Needed: 500 a year, to hold a distance sensor at the nose of an indoor robot car. Datum: midway between two posts, on this part's underside; x rearward, z up.

- Posts: M3 screws at (0, ±8), with 7 mm washers below.
- Sensor: two metal cans, 16 mm across and 26 mm apart, centred at z 22, looking forward. They reach from x −1.2 to −13.2 and must be located without being gripped. Their circuit board is 45 x 20 mm, with its front at x −1.2.
- A second circuit board, soldered to the sensor, stands on two M2 pillars at (9, ±4). Its plugs are pushed in from above by hand.
- Two leads pass down at (6.5, ±9) and need their way kept free.
- The cans and solder joints mustn't be shorted to the metal chassis.

The part has to insulate, so metal is out. Acrylic sheet, 3 mm thick, is about half as stiff again as PETG and bends hot over a simple form. The inside radius is 3 mm, one thickness.

The upright stands at x −12 to −9, so the cans pass through and show 1.2 mm in front. Their holes are 16.6 mm, which leaves 0.3 mm all round. The cans are located, and the screws of the second board hold the sensor. A lobe of 11.5 mm radius leaves a 3.2 mm ring round each can.

The foot ends 4 mm behind the posts. From there a tongue 15 mm wide runs back to x 12.5 and carries the two pillars; it stays between the leads. Every screw hole keeps 2.3 mm of acrylic to the nearest edge. Two 4 mm holes low in the upright are spare.

The part in build123d (millimetres):

```python
"""Sensor bracket."""

from build123d import *

M3_CLEAR = 3.4
M2_WIDE = 2.4
SIDES = (-1, 1)  # left, right
DECK_CORNER = 1
NOSE_POST = (-124.5, 8)
BRACKET_T, BRACKET_HALF, BRACKET_FRONT, BRACKET_BACK = 3, 24.5, -12, 4  # from the nose posts
BRACKET_R = 3  # the least radius of a hot bend
BRACKET_HOLE_D, BRACKET_HOLE_Y, BRACKET_HOLE_Z, BRACKET_CORNER = 4, 18.5, 9.5, 2
CAN_D = 16
CAN_PITCH = 26
CAN_Z = 22
CAN_PLAY = 0.6
JUNCTION_SCREW, TONGUE_END, TONGUE_W = (-115.5, 4), 12.5, 15


def both(*spots):
    """Each spot and its twin across the centre line."""
    return sorted({(x, s * y) for x, y in spots for s in SIDES})


def bracket_foot():
    front = BRACKET_FRONT + BRACKET_T + BRACKET_R
    with BuildSketch() as foot:
        with Locations((front, 0)):
            Rectangle(BRACKET_BACK - front, 2 * BRACKET_HALF, align=(Align.MIN, Align.CENTER))
        chamfer(foot.vertices().group_by(Axis.X)[-1], BRACKET_CORNER)
        Rectangle(TONGUE_END, TONGUE_W, align=(Align.MIN, Align.CENTER))
        fillet([v for v in foot.vertices() if abs(v.Y) < TONGUE_W], DECK_CORNER)
        with Locations(*both((0, NOSE_POST[1]))):
            Circle(M3_CLEAR / 2, mode=Mode.SUBTRACT)
        with Locations(*both((JUNCTION_SCREW[0] - NOSE_POST[0], JUNCTION_SCREW[1]))):
            Circle(M2_WIDE / 2, mode=Mode.SUBTRACT)
    return foot.sketch


def bracket_face():
    """The upright with a lobe round each can, in y and the height above the foot's underside."""
    start, lobe = BRACKET_T + BRACKET_R, BRACKET_HALF - CAN_PITCH / 2
    with BuildSketch() as face:
        with Locations((0, start)):
            Rectangle(2 * BRACKET_HALF, CAN_Z - start, align=(Align.CENTER, Align.MIN))
        with Locations(*[(s * CAN_PITCH / 2, CAN_Z) for s in SIDES]):
            Circle(lobe)
        with Locations((0, CAN_Z)):
            Circle(CAN_PITCH / 2 - lobe, mode=Mode.SUBTRACT)
        with Locations(*[(s * CAN_PITCH / 2, CAN_Z) for s in SIDES]):
            Circle((CAN_D + CAN_PLAY) / 2, mode=Mode.SUBTRACT)
        with Locations(*[(s * BRACKET_HOLE_Y, BRACKET_HOLE_Z) for s in SIDES]):
            Circle(BRACKET_HOLE_D / 2, mode=Mode.SUBTRACT)
    return face.sketch


foot, face, outer = bracket_foot(), bracket_face(), BRACKET_T + BRACKET_R
with BuildPart() as bracket:
    extrude(foot, BRACKET_T, dir=(0, 0, 1))
    with BuildSketch(Plane.XZ):
        with Locations((BRACKET_FRONT + outer, outer)):
            Circle(outer)
            Circle(BRACKET_R, mode=Mode.SUBTRACT)
            Rectangle(outer, outer, align=Align.MAX, mode=Mode.INTERSECT)
    extrude(amount=BRACKET_HALF, both=True)
    extrude(Plane.YZ.offset(BRACKET_FRONT) * face, BRACKET_T, dir=(1, 0, 0))

result = bracket.part
```
